Four long screws hold a motor's aluminium body together from end to end; 80,000 are needed a year. Measured from the face under the head, each passes through 124.5 mm of clamped parts in a 3.6 mm hole, then enters an M3 thread in cast aluminium with 7.5 mm of full depth. The head lies in a corner notch 4.5 mm deep, whose round end has a radius of 3.2 mm, and is driven from behind. Each screw is tightened to 1.5 kN cold. The body can warm from 20 to 125 °C, and the screw warms with it.

A length of 130 mm puts 5.5 mm of thread into the aluminium, 1.8 diameters, and stays 2 mm short of the thread's end.

Heat decides the strength. Aluminium outgrows steel by 11×10⁻⁶ per degree, so 105 degrees add up to 237 MPa in the shank, or 270 MPa at the thread's smaller section of 5.03 mm². With 1,500 / 5.03 = 298 MPa from tightening, that makes 568 MPa. Class 8.8 yields at 640 MPa cold, but at about 578 MPa at 125 °C. That leaves only 10 MPa, though the sum takes the aluminium as rigid, and its give lowers the stress a little. Tightening by torque can overshoot the 1.5 kN by a quarter, which adds 75 MPa and would stretch such a screw for good: 643 MPa in all. So 23MnB4 is quenched and tempered to class 10.9, which at 125 °C yields at about 850 MPa.

Cold heading with a rolled thread wastes no steel, where turning so slender a part would be slow. The shank stays at 2.7 mm, about the pitch diameter from which the thread is rolled, and only the last 12 mm are threaded. The head is 5.5 mm wide and 3 high with a 2.5 mm hexagon socket, and fits inside the notch. A black finish protects it.

The part in build123d (millimetres):

```python
"""Tie screw."""

from build123d import *

TIE_LENGTH = 130
TIE_SHANK, TIE_THREAD = 2.7, 12  # the shank stays at the pitch diameter
M3_HEAD, M3_SOCKET = (5.5, 3), (2.5, 1.65)  # ISO 4762


def forward(z):
    return Plane((0, 0, z), x_dir=(1, 0, 0), z_dir=(0, 0, -1))


def outline(points, plane=Plane.XY):
    """A closed outline through (x, y), or (x, y, corner radius)."""
    area = sum(a[0] * b[1] - a[1] * b[0] for a, b in zip(points, points[1:] + points[:1]))
    with BuildSketch(plane) as sketch:
        Polygon(*[p[:2] for p in (points if area > 0 else points[::-1])], align=None)
        for x, y, radius in (p for p in points if len(p) > 2):
            fillet(sketch.vertices().sort_by_distance((x, y, 0))[0], radius)
    return sketch.sketch


def half_section(points):
    """An outline through (radius, z), to be revolved."""
    return outline(points, Plane.XZ)


TIE_HEAD = [(TIE_SHANK / 2, -0.2), (TIE_SHANK / 2 + 0.2, 0), (M3_HEAD[0] / 2, 0), (M3_HEAD[0] / 2, M3_HEAD[1] - 0.3), (M3_HEAD[0] / 2 - 0.3, M3_HEAD[1]), (0, M3_HEAD[1])]

run_out = TIE_THREAD - TIE_LENGTH
with BuildPart() as screw:
    revolve(half_section([(0, -TIE_LENGTH), (1.5, -TIE_LENGTH), (1.5, run_out), (TIE_SHANK / 2, run_out), *TIE_HEAD]), Axis.Z)
    with BuildSketch(forward(M3_HEAD[1])):
        RegularPolygon(M3_SOCKET[0] / 2, 6, major_radius=False)
    extrude(amount=M3_SOCKET[1], mode=Mode.SUBTRACT)

result = screw.part
```
